On each side of a sweeper's chassis, the top of the front damper needs an anchor that stands out from the frame. Taking the damper's upper pin as datum, the chassis rail is centred 78 mm inboard, is 50.8 mm wide, and has its top 28.6 mm below the pin. The deck's underside is 22.2 mm above it. The 12 mm pin runs fore and aft in a replaceable bush, 14 mm outside and 25 mm long. The damper's clevis is 27.4 mm wide inside, and its slot ends 24 mm below the pin. Expect 6 kN upward over bumps, with road spray, and build 300 a year.

The clevis and the bush settle the thickness. A 25.4 mm plate holds the full 25 mm bush and leaves 1 mm each side in the 27.4 mm clevis. I laser-cut it from S355 and ream the eye to 14 mm.

The plate stands on the rail and fills the 50.8 mm up to the deck, so it can be welded to both. Its lower edge rises toward the eye and ends 18 mm below the pin, 6 mm short of the bottom of the clevis slot.

At the rail's outer edge the pin load has a lever of 53 mm: 6 kN gives 0.32 kN m. The plate is about 49 mm deep there, so the stress is 32 MPa. If the deck carried nothing, the plate's 38 mm foot on the rail would take it all, with a lever of 77 mm to its middle: 0.46 kN m and the upward pull give 82 MPa, still under a quarter of the 345 MPa at which S355 of this thickness yields. A thinner plate would be strong enough, but it would not support the whole bush.

The part in build123d (millimetres):

```python
"""Front damper lug."""

from build123d import *

X = Vector(1, 0, 0)
Y = Vector(0, 1, 0)
PLATE_25 = 25.4
BELT_Z = 486
SILL_H = 76.2
CROSS = 50.8
FRAME_Z = BELT_Z + SILL_H  # top of the sills and crossmembers
RAIL_TOP_Z = FRAME_Z - CROSS
RAIL_X = 170
KINGPIN_X = 248
FRONT_DAMPER_Z = 540
PIVOT_SEAT = 14


def outline(points):
    """A polygon of (u, v) or (u, v, corner radius)."""
    with BuildSketch() as sketch:
        Polygon(*[p[:2] for p in points], align=None)
        for u, v, radius in (p for p in points if len(p) > 2 and p[2] > 0):
            fillet(sketch.vertices().sort_by_distance((u, v, 0))[0], radius)
    return sketch.sketch


def slab(sketch, way, start, end, mode=Mode.ADD):
    """Extrudes a sketch along an axis. Its u and v are y, z along X; x, z along Y; x, y along Z."""
    plane = Plane.YZ if way == X else Plane.XZ if way == Y else Plane.XY
    extrude(Pos(way * start) * (plane * sketch), amount=end - start, dir=way, mode=mode)


def plate(sketch, way, thickness, mode=Mode.ADD):
    slab(sketch, way, -thickness / 2, thickness / 2, mode)


def rod(d, spots, way, length, mode=Mode.ADD):
    with Locations(*[Plane(spot, z_dir=way) for spot in spots]):
        Cylinder(d / 2, length, align=(Align.CENTER, Align.CENTER, Align.MIN), mode=mode)


def bore(d, spots, way, depth):
    rod(d, spots, way, depth, Mode.SUBTRACT)


def through(d, spots, way, reach=200):
    """Holes at (u, v), as for slab, through all that lies within reach of the middle plane."""
    bore(d, [Vector((0, u, v) if way == X else (u, 0, v) if way == Y else (u, v, 0)) - way * reach for u, v in spots], way, 2 * reach)


foot, low, high = RAIL_X - KINGPIN_X, RAIL_TOP_Z - FRONT_DAMPER_Z, FRAME_Z - FRONT_DAMPER_Z
with BuildPart() as piece:
    plate(outline([(foot - 18, low), (foot + 20, low), (-30, -18), (18, -18, 17), (18, high), (foot - 18, high)]), Y, PLATE_25)
    through(PIVOT_SEAT, [(0, 0)], Y)

result = piece.part
```
